The wheel hub of a small outdoor robot is open at its outer end, where water could reach a bearing. Close it.

- The hub is aluminium. Its bore is 30 mm across and 4 mm deep from the outer face; the bearing begins behind it.
- The closure may stand at most 15 mm out of that face, as it is the widest point of the robot and brushes along walls and legs.
- It turns with the wheel at up to 124 rpm, in rain and road salt.
- It is seldom removed, and nothing may work loose.
- Four to a robot, 600 a year.

A pressed plug needs no screws and leaves no gap for water. Turned from 6061, it grows with heat at the same rate as the aluminium hub, so the fit stays tight through the seasons.

The spigot is 30.06 mm across, 0.06 mm over the bore. Its end tapers, so it starts straight under a hand press. It is 3.5 mm long and stops 0.5 mm short of the bearing.

A 34 mm flange seats on the hub's face and sets the depth. Outside, the cap rises 8 mm in a low dome with rounded edges, which slides off whatever it brushes.

The spigot is turned first; the cap is then held by it for the dome.

The part in build123d (millimetres):

```python
"""Hub cap."""

import math
from build123d import *

CAP_R, CAP_SEAT_R, CAP_H = 17, 15, 8


def outline(points, plane=Plane.XY):
    """A face inside the corners (u, v) or (u, v, radius)."""
    corners, marks = [Vector(*p[:2]) for p in points], []
    for k, here in enumerate(corners):
        a, b = (corners[k - 1] - here).normalized(), (corners[(k + 1) % len(corners)] - here).normalized()
        r, half = points[k][2] if len(points[k]) > 2 else 0, math.acos(max(-1, min(1, a.dot(b)))) / 2
        marks.append([here + a * (r / math.tan(half)), here + (a + b).normalized() * (r / math.sin(half) - r), here + b * (r / math.tan(half))] if r else [here])
    edges = []
    for last, mark in zip(marks[-1:] + marks, marks):
        if (mark[0] - last[-1]).length > 1e-6:
            edges.append(Edge.make_line(last[-1], mark[0]))
        if len(mark) == 3:
            edges.append(Edge.make_three_point_arc(*mark))
    face = Face(Wire(edges))
    return (face if face.normal_at().Z > 0 else -face).moved(plane.location)


def section(points):
    """Half a section (radius, z) to revolve about z."""
    return outline(points, Plane.XZ)


def solid_of(profile):
    return section([(0, profile[0][1]), *profile, (0, profile[-1][1])])


def hub_cap_profile():
    r = CAP_SEAT_R + 0.03
    return [(r - 0.4, -3.5), (r, -2.7), (r, 0), (CAP_R, 0), (CAP_R, CAP_H - 2, 3), (7, CAP_H, 12), (3, CAP_H)]


with BuildPart() as cap:
    revolve(solid_of(hub_cap_profile()), Axis.Z)

result = cap.part
```
